A robot vacuum cleaner charges by driving onto two domed studs. This job is the contact on its left underside; 50,000 a year.

Datum: body centre, x aft, y right, z up from the ground. The ABS floor there lies from z 10 to 12, with a recess 0.5 deep for the contact. The stud, 6.8 across, lands anywhere from x -114 to -122 and y -34 to -54, presses with 1.7 N and passes 0.6 A. Keep clear of the caster's well, 23.5 in radius about x -111, y 0. The flat underside ends 137 from the centre.

Through the floor there are openings at x -119.2 to -114.8, y -26.7 to -28.4 and y -56.6 to -58.3, and one at x -111.4 to -109.7, y -41.3 to -44.7. The lead ends in a push-on receptacle for a 2.8 x 0.5 blade, whose mouth is at z 13.5. Damp floors and grit are normal.

The stud's landing area sets the plate: a four-sided piece 29 mm wide and 12 to 24 mm long, whose front edge slants to follow the round end of the flat underside. Its corners have a 3 mm radius.

I blank it from 0.5 mm brass strip, which carries 0.6 A easily, bends without cracking at an inside radius of 0.5 mm, and fills the recess flush. Nickel plating, 5 µm, keeps the wet floor from tarnishing it.

Everything else is bent up from the same blank. Two tabs, 4 mm wide, pass through the floor at opposite edges and are folded inward over it, so the pad needs no screw or glue. A third tab stays upright as a 2.8 x 0.5 mm blade to z 20. The lead then pushes straight on, and no soldering heat reaches the ABS.

The part in FreeCAD (millimetres):

```python
"""Left charge pad."""

import math
import FreeCAD as App
import Part
from FreeCAD import Vector

WALL = 2
BELLY_Z = 10
FLOOR_Z = BELLY_Z + WALL
PAD_CORNERS = [(-111, 28), (-111, 57), (-123, 57), (-135, 28)]
PAD_T, PAD_R, PAD_BEND, PAD_TAB_X, PAD_TAB_W = 0.5, 3, 0.8, -117, 4
BLADE_X, BLADE_Y, BLADE_W, BLADE_Z = PAD_CORNERS[0][0] + PAD_BEND, 43, 2.8, (13.5, 20)  # tab 2.8 x 0.5, DIN 46244


def poly(points):
    """A polygon; each point comes with the radius of that corner."""
    corners = []
    for i, (b, r) in enumerate(points):
        if not r:
            corners.append((b,))
            continue
        u = (points[i - 1][0] - b).normalize()
        v = (points[(i + 1) % len(points)][0] - b).normalize()
        half = u.getAngle(v) / 2
        reach = r / math.tan(half)
        middle = b + (u + v).normalize() * (r / math.sin(half) - r)
        corners.append((b + u * reach, middle, b + v * reach))
    edges = []
    for i, corner in enumerate(corners):
        if len(corner) == 3:
            edges.append(Part.Arc(*corner).toShape())
        edges.append(Part.LineSegment(corner[-1], corners[(i + 1) % len(corners)][0]).toShape())
    return Part.Face(Part.Wire(edges))


def charge_pad():
    """Two tabs go up through the floor, and are then folded down on it; a third stays upright for the lead's receptacle."""
    z0, z1 = BELLY_Z, BELLY_Z + PAD_T
    top0, top1 = FLOOR_Z, FLOOR_Z + PAD_T
    y0, y1 = PAD_CORNERS[0][1] - PAD_BEND, PAD_CORNERS[1][1] + PAD_BEND
    h = PAD_T / 2
    inside, outside = PAD_T, 2 * PAD_T  # radii of the bends

    plate = poly([(Vector(x, y, z0), PAD_R) for x, y in PAD_CORNERS]).extrude(Vector(0, 0, PAD_T))

    strip = [
        (y0 + 2.8, top1, 0),
        (y0 - h, top1, outside),
        (y0 - h, z0, outside),
        (y1 + h, z0, outside),
        (y1 + h, top1, outside),
        (y1 - 2.8, top1, 0),
        (y1 - 2.8, top0, 0),
        (y1 - h, top0, inside),
        (y1 - h, z1, inside),
        (y0 + h, z1, inside),
        (y0 + h, top0, inside),
        (y0 + 2.8, top0, 0),
    ]
    x = PAD_TAB_X - PAD_TAB_W / 2
    tabs = poly([(Vector(x, y, z), r) for y, z, r in strip]).extrude(Vector(PAD_TAB_W, 0, 0))

    strip = [
        (PAD_TAB_X, z0, 0),
        (BLADE_X + h, z0, outside),
        (BLADE_X + h, BLADE_Z[1], 0),
        (BLADE_X - h, BLADE_Z[1], 0),
        (BLADE_X - h, z1, inside),
        (PAD_TAB_X, z1, 0),
    ]
    y = BLADE_Y - BLADE_W / 2
    blade = poly([(Vector(x, y, z), r) for x, z, r in strip]).extrude(Vector(0, BLADE_W, 0))

    return plate.multiFuse([tabs, blade]).removeSplitter()


part = charge_pad()

result = part.mirror(Vector(0, 0, 0), Vector(0, 1, 0))
Part.show(result)
```
